On this drone the power and signal leads run from the hub into a hollow arm that folds down by 90°. They enter through a 15 mm bore in the arm's aluminium end fitting. Each time the arm folds, they are drawn over the edge of that bore. Design something that keeps them off the metal.

From the fitting's end face, the bore is 3 mm deep; then it opens into a wider carbon tube. Nothing may stand out of the face, because it closes against another part. The leads are two of 3.2 mm and one of 1.8 mm, and they must slide freely. Their large plugs are fitted after threading. Temperatures run from -20 to 60 °C, and we need 1,200 a year.

What the leads need is a soft edge, so this is a plain silicone ring that stays supple at -20 °C. It is laser cut from 3 mm sheet. The sheet's thickness matches the depth of the bore, but such sheet can be some 0.3 mm over or under. So the ring is set flush with the face as it is glued, and any excess stands into the wider tube, where there is room.

The outside is 14.95 mm, which drops into the 15 mm bore and leaves a film for adhesive. The bore is 11 mm. That leaves a 2 mm wall between leads and metal, while the two 3.2 mm leads and the thin one still pass side by side with room to slide. A plug would not go through 11 mm, but the plugs come later.

The part in FreeCAD (millimetres):

```python
"""Lead liner."""

import FreeCAD as App
import Part
from FreeCAD import Vector

TUBE_START = 6
SOCKET_FACE = 3
CABLE_BORE = 15
LINER_BORE = 11


def make_lead_liner():  # keeps the leads off the socket's edge as the arm folds
    return tube(CABLE_BORE - 0.05, LINER_BORE, TUBE_START - SOCKET_FACE)


def tube(outside, bore, length):
    part = Part.makeCylinder(outside / 2, length)
    if bore:
        part = part.cut(Part.makeCylinder(bore / 2, length))
    return part


result = make_lead_liner()
Part.show(result)
```
